This block joins two beams and a folding arm at each corner of a spraying drone; one piece must suit all four. 4,800 a year.

1. Datum: arm's axis at its stop face, mid-height; x outboard, y to the aircraft's near end. The arm points 41° from x to y.
2. Arm's axes: upright hinge pin, 8 mm, at y −31, knuckle 35.8 tall; latch roller, 10 × 12.6, on 6 mm pin at (−9,36); 12.7 mm hook; 24 mm cable bush at centre; 4 mm lock switch at x −15.8; 10 mm buffer at (y,z) (17,−14).
3. Side beam on x −27: M6 at (y,z) (−46,20), (−59,0), (−59,20), (−72,0); 8 mm pins at (−46,0), (−72,20); z reversed at the rear.
4. Crossbeam on y 3.4: M6 at x −60, −90, z ±16; pins at z 0.
5. Plate on z −29: M5 at (x,y) (−45,8.4), (−75,8.4), (−10,−36); cover on z 29: M3 at (−21,−2).
6. Load: 245 N upward, 672 mm out; arm's stop face 55 across.

Both beam flanges, the stop face and the hinge lug can share one outline in plan, so I extrude that outline in 6061 and saw it 58 mm high. At 4,800 a year the die pays, and milling is left to the working faces.

The arm's moment is 245 × 0.672 = 165 N m. Over half the 55 mm stop face that is 6.0 kN of pull, of which the hinge pin takes 36/67, or 3.2 kN. A 36 mm slot leaves two lugs 11 mm thick, and the pin bears on them with about 18 MPa. The slot gives the knuckle 0.2 mm of end play. The lugs are reamed to 7.99 mm, so the pin stays fast in them and turns only in the arm.

The stop face has 0.5 mm of stock and is milled square to the arm. A 13.2 mm slot admits the hook. The flanges are 10 mm thick. Beam and plate holes are repeated above and below mid-height, so the block can be turned over for the opposite corner.

CAD program (CadQuery, mm):

```python
"""Hinge block."""

from math import cos, radians, sin, sqrt, tan
import cadquery as cq

PITCH = {3: 0.5, 4: 0.7, 5: 0.8, 6: 1, 8: 1.25}  # ISO threads
DRILL_POINT = tan(radians(20))  # height of a 140 degree point over its radius
DOWEL_TIGHT, BORE_LEAD = 0.02, 0.5  # holes for m6 dowels are reamed this much under size; each reamed bore has a lead-in
SWEEP = 41  # from the cross axis
HINGE_Y = -31
PIN_D = 8
LUG_R = 9
LUG_Z = 18
PIN_TIGHT = 0.01  # the pin is fast in the lugs and turns only in the bushes, whose bores close a little as they are pressed in
BUFFER_AT = (17, -14)
BUFFER_POCKET = (12, 8.7)
WAY_EDGE = 1
LATCH_Y = 36
ROLLER_X = -9
LEVER_SLOT = 13.2
ROLLER_PIN = 6
SENSOR_X = -15.8
SENSOR_HOLE = 4.1
BLOCK_H, BLOCK_IN_X, BLOCK_CROSS_Y, FLANGE, BLOCK_SIDE_END, BLOCK_CROSS_END = 58, -27, 3.4, 10, -80, -98
BLOCK_LATCH_Y, BLOCK_STOCK, BLOCK_FACE_Y, BLOCK_WAY, BLOCK_SLOT_X = 44, 0.5, -21.5, 24, 8.3
HOOK_SLOT_X, HOOK_SLOT_Y, HOOK_SLOT_R = -28.5, 30.5, 3.3
SIDE_Y, SIDE_ROW, CROSS_BOLTS_X, CROSS_BOLT_Z, SHEAR_PIN = (-46, -59, -72), 20, (-60, -90), 16, (8, 16)
SIDE_BOLTS_AT, SIDE_PINS_AT = [(SIDE_Y[0], SIDE_ROW), (SIDE_Y[1], 0), (SIDE_Y[1], SIDE_ROW), (SIDE_Y[2], 0)], [(SIDE_Y[0], 0), (SIDE_Y[2], SIDE_ROW)]
PLATE_BOLTS, PLATE_TAP, COVER_BOLT, COVER_TAP = [(-45, 8.4), (-75, 8.4), (-10, -36)], 12, (-21, -2), 9


def brick(x0, x1, y0, y1, z0, z1):
    return cq.Workplane("XY").box(x1 - x0, y1 - y0, z1 - z0, centered=False).translate((x0, y0, z0))


def turned(profile):
    """A solid of revolution about z, from (radius, z)."""
    return cq.Workplane("XZ").polyline(profile).close().revolve(360, (0, 0, 0), (0, 1, 0))


def led_in(x, y, d, half):
    """A reamed bore through a piece, with a lead-in at each face."""
    r = d / 2
    return turned([(0, -half), (r + BORE_LEAD, -half), (r, BORE_LEAD - half), (r, half - BORE_LEAD), (r + BORE_LEAD, half), (0, half)]).translate((x, y, 0))


def tap_drill_depth(depth, pitch):
    return depth + 2.5 * pitch


def tapped(start, d, depth):
    """A blind tapped hole going up from its start, and the tap drill's hole beyond it."""
    pitch = PITCH[d]
    core, deep = round(d - pitch, 1) / 2, tap_drill_depth(depth, pitch)
    return turned([(0, 0), (d / 2, 0), (d / 2, depth), (core, depth), (core, deep), (0, deep + core * DRILL_POINT)]).translate(start)


def along_arm(x, y):
    """A point of an arm's axes, in its hinge block's."""
    c, s = cos(radians(SWEEP)), sin(radians(SWEEP))
    return (x * c - y * s, x * s + y * c)


half = BLOCK_H / 2

# the extruded section, with stock on its stop face
back = BLOCK_CROSS_Y + FLANGE
heel = (back - BLOCK_LATCH_Y * cos(radians(SWEEP))) / sin(radians(SWEEP))
block = (
    cq.Workplane("XY")
    .moveTo(*along_arm(0, HINGE_Y - LUG_R))
    .threePointArc(along_arm(LUG_R, HINGE_Y), along_arm(BLOCK_STOCK, HINGE_Y + sqrt(LUG_R**2 - BLOCK_STOCK**2)))
    .polyline(
        [
            along_arm(BLOCK_STOCK, BLOCK_LATCH_Y),
            along_arm(heel, BLOCK_LATCH_Y),
            (BLOCK_CROSS_END, back),
            (BLOCK_CROSS_END, BLOCK_CROSS_Y),
            (BLOCK_IN_X, BLOCK_CROSS_Y),
            (BLOCK_IN_X, BLOCK_SIDE_END),
            (BLOCK_IN_X + FLANGE, BLOCK_SIDE_END),
            (BLOCK_IN_X + FLANGE, SIDE_Y[0] + 5),
            along_arm(-8, HINGE_Y - LUG_R),
        ],
        includeCurrent=True,
    )
    .close()
    .extrude(half, both=True)
    .edges("|Z")
    .filter(lambda e: e.Center().x < BLOCK_IN_X + FLANGE + 1)
    .fillet(1.5)
)

# cuts in the arm's axes
way_r = BLOCK_WAY / 2
cuts = [
    brick(0, 5, BLOCK_FACE_Y, 50, -half, half),  # stop face
    cq.Workplane("XY")
    .polyline([(0, 0), (0, way_r + WAY_EDGE), (-WAY_EDGE, way_r), (-59, way_r), (-59, 0)])
    .close()
    .revolve(360, (0, 0, 0), (1, 0, 0)),  # cable way
    cq.Workplane("YZ", origin=(0, *BUFFER_AT)).circle(BUFFER_POCKET[0] / 2).extrude(-BUFFER_POCKET[1]),
    cq.Workplane("XZ", origin=(SENSOR_X, 0, 0)).circle(SENSOR_HOLE / 2).extrude(-LATCH_Y),  # for the lock switch
    led_in(0, HINGE_Y, PIN_D - PIN_TIGHT, half),
    led_in(ROLLER_X, LATCH_Y, ROLLER_PIN - DOWEL_TIGHT, half),
    brick(HOOK_SLOT_X, 10, HOOK_SLOT_Y, 60, -LEVER_SLOT / 2, LEVER_SLOT / 2).edges("|Y").fillet(HOOK_SLOT_R),
]
for cut in cuts:
    block = block.cut(cut.rotate((0, 0, 0), (0, 0, 1), SWEEP))

block = block.cut(brick(BLOCK_SLOT_X, 40, -60, 0, -LUG_Z, LUG_Z))  # between the lugs

# flange holes: tapped for a screw or plain for a pin, alike above and below
for d, places in ((6, SIDE_BOLTS_AT), (SHEAR_PIN[0], SIDE_PINS_AT)):
    points = [(y, z) for y, row in places for z in sorted({row, -row})]
    block = block.cut(cq.Workplane("YZ", origin=(BLOCK_IN_X, 0, 0)).pushPoints(points).circle(d / 2).extrude(FLANGE + 1))
for d, rows in ((6, (-CROSS_BOLT_Z, CROSS_BOLT_Z)), (SHEAR_PIN[0], (0,))):
    points = [(x, z) for x in CROSS_BOLTS_X for z in rows]
    block = block.cut(cq.Workplane("XZ", origin=(0, BLOCK_CROSS_Y, 0)).pushPoints(points).circle(d / 2).extrude(-(FLANGE + 1)))

taps = [tapped((x, y, -half), 5, PLATE_TAP) for x, y in PLATE_BOLTS] + [tapped((*COVER_BOLT, -half), 3, COVER_TAP)]
for tap in taps:
    block = block.cut(tap).cut(tap.mirror("XY"))

result = block
```
